We need the fixed axle for a robot's driven wheel, 2,000 a year. Measure from the wheel's mid-plane, outboard positive.

- Two 6804 bearings (20 mm bore) occupy 14 to 21 mm on each side. Their inner rings stand still and must slide on.
- The motor's stator hub lies from -7 to +3. Its bore is 24 mm with a flat 11 mm below the axis.
- A 26 mm thick carrier holds the axle from -72 to -46 in an 18.05 mm wide saddle, open downward. A flat plate presses up from below, 8 mm under the axis.
- A brake bolted to the carrier has a 19.9 mm bore. Its air gap allows the axle only 0.1 mm of end movement either way.

A 7.5 mm motor lead arrives at the inboard end, gripped by a rubber sleeve made for a 10 mm hole. Its wires must come out just outboard of the stator hub, through a flanged nylon bush made for a 9 mm hole. Load: 490 N upward at the mid-plane, and 12 N·m peak torque from the stator. Indoor use.

The axle carries bending and torque while a cable runs through it, so it is hollow C45 steel, turned from bar.

An 18 mm groove, 26.2 mm long, takes the 26 mm carrier. Its shoulders give the 0.1 mm of end movement that the brake allows. A flat 8 mm below the axis meets the pressure plate and stops rotation. The weakest section is the groove's outboard end: 490 N × 46 mm over about 490 mm³ gives 46 MPa, low for this steel.

The bearing seats are ground to 19.99 mm, so the rings slide on. The outboard shoulder stops 0.2 mm short of its bearing, so the two bearings are not forced against each other. Between them a 23.94 mm seat with its own flat takes the stator's torque, and a 28 mm collar locates the hub.

The 10 mm bore is blind. It ends at a 9 mm cross hole centred at +8.5 mm, clear of the hub, where the wires come out.

The model, in FreeCAD:

```python
"""Axle. Fixed and hollow. Its groove takes the carrier, one flat the clamp, the other the stator; the motor's wires come out by the cross hole. z runs outboard from the wheel's mid-plane; +x points down."""

import FreeCAD as App
import Part
from FreeCAD import Vector

GLUE = 0.05
TRACK = 374
BEARING_AT = 14
JOURNAL_D = 19.99
BEARING_FLOAT = 0.2
STATOR_BORE = 24
STATOR_BORE_FLAT = 11
STATOR_AT = (-7, 3)
STATOR_SEAT_D, STATOR_FLAT = STATOR_BORE - 0.06, STATOR_BORE_FLAT - GLUE  # room for retaining compound
ROD_X = 128
CARRIER_W = 26
CARRIER_AT = ROD_X + CARRIER_W / 2 - TRACK / 2
CARRIER_BACK = CARRIER_AT - CARRIER_W
AXLE_END, AXLE_TIP, AXLE_D, AXLE_FLAT, AXLE_BORE, COLLAR_D, LEAD_HOLE_D, LEAD_HOLE_AT = CARRIER_BACK - 3, 21.5, 19.8, 8, 10, 28, 9, 8.5
GROOVE_D, GROOVE_PLAY, GROOVE_CHAMFER = 18, 0.1, 0.3  # the carrier's saddle sits between two shoulders of the axle, which set the brake's gap


def turned(profile):
    """The profile revolved about z, all round."""
    points = [Vector(x, 0, z) for x, z in profile]
    section = Part.Face(Part.makePolygon(points + points[:1]))
    return section.revolve(Vector(0, 0, 0), Vector(0, 0, 1), 360)


SHOULDER_AT = BEARING_AT - BEARING_FLOAT
AXLE_PROFILE = [(AXLE_D / 2 - 0.5, AXLE_END), (AXLE_D / 2, AXLE_END + 0.5), (AXLE_D / 2, -AXLE_TIP - 1), (JOURNAL_D / 2, -AXLE_TIP), (JOURNAL_D / 2, -BEARING_AT),
                (STATOR_SEAT_D / 2, -BEARING_AT), (STATOR_SEAT_D / 2, STATOR_AT[0] - 3), (COLLAR_D / 2, STATOR_AT[0] - 3), (COLLAR_D / 2, STATOR_AT[0]),
                (STATOR_SEAT_D / 2, STATOR_AT[0]), (STATOR_SEAT_D / 2, SHOULDER_AT - 0.5), (STATOR_SEAT_D / 2 - 0.5, SHOULDER_AT), (JOURNAL_D / 2, SHOULDER_AT),
                (JOURNAL_D / 2, AXLE_TIP - 0.5), (JOURNAL_D / 2 - 0.5, AXLE_TIP)]
AXLE_FLAT_END, AXLE_BORE_END = CARRIER_AT + 1, LEAD_HOLE_AT + LEAD_HOLE_D / 2
GROOVE_AT = (CARRIER_BACK - GROOVE_PLAY, CARRIER_AT + GROOVE_PLAY)

(back, front), r, c = GROOVE_AT, AXLE_D / 2, GROOVE_CHAMFER
part = turned(AXLE_PROFILE + [(0, AXLE_TIP), (0, AXLE_BORE_END + 0.3 * AXLE_BORE), (AXLE_BORE / 2, AXLE_BORE_END), (AXLE_BORE / 2, AXLE_END)])
part = part.cut(turned([(r + c, back - 2 * c), (r - c, back), (GROOVE_D / 2, back), (GROOVE_D / 2, front), (r - c, front), (r + c, front + 2 * c)]))
for flat, z0, z1 in ((AXLE_FLAT, AXLE_END, AXLE_FLAT_END), (STATOR_FLAT, STATOR_AT[0], BEARING_AT)):
    part = part.cut(Part.makeBox(5, COLLAR_D, z1 - z0, Vector(flat, -COLLAR_D / 2, z0)))
part = part.cut(Part.makeCylinder(LEAD_HOLE_D / 2, COLLAR_D, Vector(0, 0, LEAD_HOLE_AT), Vector(1, 0, 0)))

result = part.removeSplitter()
Part.show(result)
```
